A toy's right arm hangs on the end of a shaft that swings it through some 22 degrees, two to three times a second. This part fixes arm to shaft and is also the bearing in the body's side. Measured from the body side of the arm's 0.3 mm steel plate, the painted side panel's outer face is 2.9 mm inward. Its bearing hole, 3.9 mm in diameter, lies in a sunk seat of 0.2 mm sheet, 3.7 to 3.9 mm inward. The shaft is 1.8 mm in diameter, knurled, and ends 0.1 mm short of the plate. The opening in the arm plate may have any shape. A finger on the hand brings 16 N mm. The arm's angle is set at assembly, when the arm is pushed on. One per toy, 50,000 a year.

The arm plate must not turn on this part, but the part must go on the shaft at any angle. So the outside ends in a square and the bore stays round.

It is a hollow rivet of C260 brass, cold-headed and pierced. A 3 mm square with rounded corners passes through the plate and is spread to a 4.4 mm head. A flange 7 mm across and 0.8 mm thick backs the thin plate, so the arm can't tilt on it. The square takes the 16 N mm, and the head only clamps.

The 3.7 mm barrel is 4.7 mm long. It passes the bearing seat and ends 0.8 mm beyond it, with 0.2 mm of play in the hole. The flange stays 2.1 mm off the side panel, so it can't rub the paint.

The 1.75 mm bore is pressed on the 1.8 mm knurl once the arm stands right. A countersink at its inner end finds the shaft.

The part in FreeCAD (millimetres):

```python
"""Bush. A hollow rivet whose wide flange (z = 0) bears on the arm plate. It is pressed on the shaft once the arm stands at its angle."""

from math import pi
import FreeCAD as App
import Part
from FreeCAD import Vector

RIVET_H = 0.35
SEAT_BORE = 1.75
ARM_PLATE_T = 0.3
BUSH_D = 3.7
BUSH_L = 4.7
BUSH_FLANGE = 7.0
BUSH_FLANGE_T = 0.8
BUSH_SQUARE, BUSH_HEAD = 3.0, 4.4


def squared(flats, d):
    """A square whose corners keep the round of the wire."""
    circle = Part.Face(Part.Wire(Part.makeCircle(d / 2)))
    square = Part.makePlane(flats, flats, Vector(-flats / 2, -flats / 2, 0))
    return circle.common(square).Faces[0]


def rod(d, z0, z1):
    return Part.makeCylinder(d / 2, abs(z1 - z0), Vector(0, 0, min(z0, z1)))


def lead_in(part, ends, size=0.2):
    """Chamfers the lowest (0) or highest (-1) end."""
    for end in ends:
        face = sorted(part.Faces, key=lambda f: f.CenterOfMass.z)[end]
        part = part.makeChamfer(size, face.OuterWire.Edges)
    return part


closed = True

square = squared(BUSH_SQUARE, BUSH_D)
bore = SEAT_BORE**2 * pi / 4
square_h = ARM_PLATE_T + (0 if closed else RIVET_H * (BUSH_HEAD**2 * pi / 4 - bore) / (square.Area - bore))
bush = square.extrude(Vector(0, 0, square_h))
bush = bush.multiFuse([
    rod(BUSH_D, -BUSH_L, 0),
    rod(BUSH_FLANGE, -BUSH_FLANGE_T, 0),
]).removeSplitter()
bush = lead_in(bush, [0], 0.3)
if closed:
    bush = bush.fuse(rod(BUSH_HEAD, ARM_PLATE_T, ARM_PLATE_T + RIVET_H)).removeSplitter()
bush = bush.cut(rod(SEAT_BORE, -BUSH_L - 1, square_h + RIVET_H + 1))
bush = bush.cut(Part.makeCone(SEAT_BORE / 2 + 0.3, SEAT_BORE / 2, 0.3, Vector(0, 0, -BUSH_L)))

result = bush
Part.show(result)
```
